The spindle holds ISO 26623 size 50 polygon tools at 6,000 rpm, with 3 kN sideways at its face and 44 Nm from a bevel gear. Distances run from the input axis.

Ahead, toward the tool:
- tool face at 59; orientation pin 4 mm, 26 deep in the socket
- guard ring, 54 mm bore, at the nose; seal lip on 55 mm, 48.5 to 53.5
- taper bearing, 50 mm bore, 32.5 to 47.5
- claw retainer, M30 x 0.75, behind the socket
- camshaft across at 7.5, journals 18 and 11.5 mm, pushing lengthwise with 35 kN; its keeper, 8.4 wide, behind

Behind:
- gear, 22 mm bore, 19.5 to 35; shims 0.5 mm before, 2 mm behind
- taper bearing, 20 mm bore, 37 to 51, then an M20 x 1 nut

A 25 mm drawbar slides inside, reaching 13 behind. Around the camshaft a fixed cover stands 19.6 mm from the axis. Opposite the cover, the flat end of the input pinion turns 19.5 mm from the axis.

The tool taper must run true with two bearings and resist wear, so the spindle is turned from 16MnCr5, case-hardened and ground. The bearing seats come first, then the polygon from those seats.

The middle is 38 mm in diameter. That clears the fixed cover by 0.6 mm and the input pinion by 0.5 mm, and leaves 6.5 mm of wall round the drawbar. The bore stops 13.2 mm behind the input axis, so the metal under the gear is solid. Two opposite keys drive there: 44 Nm at 11 mm radius is 2 kN each, on 14 x 2.5 mm, or 57 MPa if they share evenly.

The camshaft's two holes differ in size, so it goes in from one side. It and its seats put the spindle out of balance, and a milled flat offsets that; there the wall thins to 2.5 mm. Ground shoulders at the front bearing and the gear shim have undercuts. The nut's thread is kept soft.

The part in build123d (millimetres):

```python
"""Spindle."""

from math import cos, dist, radians, sin
from build123d import *

TIGHT = 0.012
LEAD_R, LEAD_L, UNDERCUT = 0.3, 0.9, 1  # lead-in of a bore that takes a seal; half-round relief at a ground shoulder
FRONT_BEARING, REAR_BEARING = (50, 72, 15, 15, 12), (20, 47, 15.25, 14, 12)
PINION_BEARING = (25, 52, 16.25, 15, 13)
NOSE_SEAL = (55, 65, 5)
NUT, NUT_THREAD = (20, 32, 6), 8  # DIN 981 KM 4
GEAR_SHIM = (22, 32, 0.5)
PRELOAD_SHIM = (20, 28, 2)
SPACER = (63, 71.9, 1)  # behind the front bearing's outer ring, ground to suit so that the camshaft lines up with the part in the fixed cover that turns it
FRONT_R, PINION_R, REAR_R = [(bearing[0] + TIGHT) / 2 for bearing in (FRONT_BEARING, PINION_BEARING, REAR_BEARING)]
TOE = 19.5
GEAR_BACK = 35
KEY = (14, 6, 6)
KEYS = 2
KEY_SHAFT = 3.5
NOSE = -59
FRONT_SEAT = -31.5
SEAT_END = -29
WAIST_D = 38
COLLAR = FRONT_SEAT - SPACER[2] - FRONT_BEARING[2]
REAR_NUT = GEAR_BACK + PRELOAD_SHIM[2] + REAR_BEARING[3]
SHOULDER, KEY_AT = TOE - GEAR_SHIM[2], TOE + KEY[0] / 2
POLYGON_D, GAUGE, POLYGON_E, POLYGON_TAPER, SOCKET_DEEP, MOUTH_D = 35, 2.8, 1.12, 1 / 20, 30.5, 38  # ISO 26623-2, size 50, gauged GAUGE below the face
FLOOR, LOBE_ANGLE = NOSE + SOCKET_DEEP, 82
INDEX_HOLE = 3.98
INDEX_DEEP = 26
INDEX_R = 15.3
INDEX_ANGLE = LOBE_ANGLE + 120
BALANCE_X, BALANCE_Z, BALANCE_W = -15, 6, 12  # a flat that offsets the 100 g mm of the cam and its seats
RING_HUB = (60, -54.8)
RING_SEAT = 54
CAM_X = -7.5
JOURNAL_D = 18
TIP_D = 11.5
CAM_SHOULDER = 16.4
CAM_STEP = -12
RETAINER_SEAT = CAM_SHOULDER + 0.1
RETAINER_W = 8.5
RETAINER_SCREW = 8
BAR_D = 25
BAR_BACK = 12
BORE_END = BAR_BACK + 1.2
STEP = -23.5
KEEPER_D = 30
BOTTOM = (Align.CENTER, Align.CENTER, Align.MIN)


def up(z):
    return Pos(0, 0, z)


def chamfered(*points):
    """A line of (r, z) corners; a third number chamfers that corner."""
    line = []
    for k, (r, z, *c) in enumerate(points):
        if not c:
            line.append((r, z))
        for other in (points[k - 1], points[(k + 1) % len(points)]) if c else ():
            share = c[0] / dist((r, z), other[:2])
            line.append((r + (other[0] - r) * share, z + (other[1] - z) * share))
    return line


def lead_in(d, at, way=1):
    """The mouth of a bore that runs this way from it, z rising."""
    return [(d / 2 + LEAD_R, at), (d / 2, at + way * LEAD_L)][::way]


def nut_thread(seat, start):
    """M20 x 1 behind a bearing seat, with its relief."""
    r = NUT[0] / 2
    return [(seat, start - 1), (r - 0.8, start - 1), (r - 0.8, start + 1), (r, start + 1), (r, start + NUT_THREAD - 0.8), (r - 0.8, start + NUT_THREAD)]


def polygon_point(angle, depth, offset=0):
    """The three-lobed taper at this depth below the spindle's face."""
    t, turn = radians(angle), radians(angle + LOBE_ANGLE)
    reach = (POLYGON_D - (depth - GAUGE) * POLYGON_TAPER) / 2 + POLYGON_E * cos(3 * t) + offset
    lean = -3 * POLYGON_E * sin(3 * t)
    return reach * cos(turn) - lean * sin(turn), reach * sin(turn) + lean * cos(turn)


SPINDLE_OUT = chamfered((MOUTH_D / 2, NOSE), (RING_SEAT / 2, NOSE, 0.5), (RING_SEAT / 2, RING_HUB[1]), (NOSE_SEAL[0] / 2, RING_HUB[1] + 1.4), (NOSE_SEAL[0] / 2, COLLAR), (FRONT_R, COLLAR),
                        (FRONT_R, SEAT_END), (WAIST_D / 2, SEAT_END + (FRONT_BEARING[0] - WAIST_D) / 2), (WAIST_D / 2, SHOULDER, 0.5), (GEAR_SHIM[0] / 2, SHOULDER),
                        (GEAR_SHIM[0] / 2, GEAR_BACK - 0.3, 0.3), (REAR_R, GEAR_BACK - 0.3), *nut_thread(REAR_R, REAR_NUT))
SPINDLE_IN = [(MOUTH_D / 2, NOSE), (15.3, NOSE + 1.6), (15.3, FLOOR), (KEEPER_D / 2, FLOOR), (KEEPER_D / 2, STEP - 1.2), (KEEPER_D / 2 - 0.4, STEP - 1.2),
              (KEEPER_D / 2 - 0.4, STEP), *lead_in(BAR_D, STEP), (BAR_D / 2, BORE_END)]
SPINDLE_CORNERS = [(FRONT_R, COLLAR), (GEAR_SHIM[0] / 2, SHOULDER)]
CAM_AXIS = Plane((0, 0, CAM_X), x_dir=(0, 0, 1), z_dir=(1, 0, 0)).location  # in the spindle
INDEX_AXIS = Rot(0, 0, INDEX_ANGLE) * Pos(INDEX_R, 0, NOSE + INDEX_DEEP) * Rot(0, 90, 0)  # in the spindle


def keyway_outline():
    with BuildSketch(Plane.YZ.offset(GEAR_SHIM[0] / 2 - KEY_SHAFT)) as outline:
        with Locations((0, KEY_AT)):
            SlotCenterToCenter(*KEY[:2], rotation=90)
    return outline.sketch


with BuildPart() as spindle:
    with BuildSketch(Plane.XZ):
        Polygon(*SPINDLE_OUT, (0, SPINDLE_OUT[-1][1]), (0, BORE_END), *SPINDLE_IN[:0:-1], align=None)
        with Locations(*[(r, z + UNDERCUT / 2) for r, z in SPINDLE_CORNERS]):
            Circle(UNDERCUT / 2, mode=Mode.SUBTRACT)
    revolve(axis=Axis.Z)
    for depth in (0, SOCKET_DEEP):
        with BuildSketch(Plane.XY.offset(NOSE + depth)):
            with BuildLine():
                Spline(*[polygon_point(angle, depth) for angle in range(0, 360, 10)], periodic=True)
            make_face()
    loft(ruled=True, mode=Mode.SUBTRACT)
    with Locations(INDEX_AXIS):
        Cylinder(INDEX_HOLE / 2, FRONT_R, align=BOTTOM, mode=Mode.SUBTRACT)
    with Locations(CAM_AXIS * up(WAIST_D / 2)):  # cam seats
        CounterBoreHole(TIP_D / 2, JOURNAL_D / 2, WAIST_D / 2 - CAM_STEP + 0.2)
    with Locations((RETAINER_SEAT, 0, CAM_X)):  # seat of the cam retainer
        Box(WAIST_D, RETAINER_W, WAIST_D, align=(Align.MIN, Align.CENTER, Align.MIN), mode=Mode.SUBTRACT)
    with Locations(Pos(RETAINER_SEAT, 0, RETAINER_SCREW) * Rot(0, 90, 0)):
        Hole(1.5, RETAINER_SEAT)
    with BuildSketch(Plane.XZ):
        with Locations((BALANCE_X, BALANCE_Z)):
            RectangleRounded(WAIST_D, BALANCE_W, 1, align=(Align.MAX, Align.CENTER))
    extrude(amount=WAIST_D, both=True, mode=Mode.SUBTRACT)
    for turn in PolarLocations(0, KEYS):
        add(turn * extrude(keyway_outline(), WAIST_D / 2, mode=Mode.PRIVATE), mode=Mode.SUBTRACT)

result = spindle.part
```
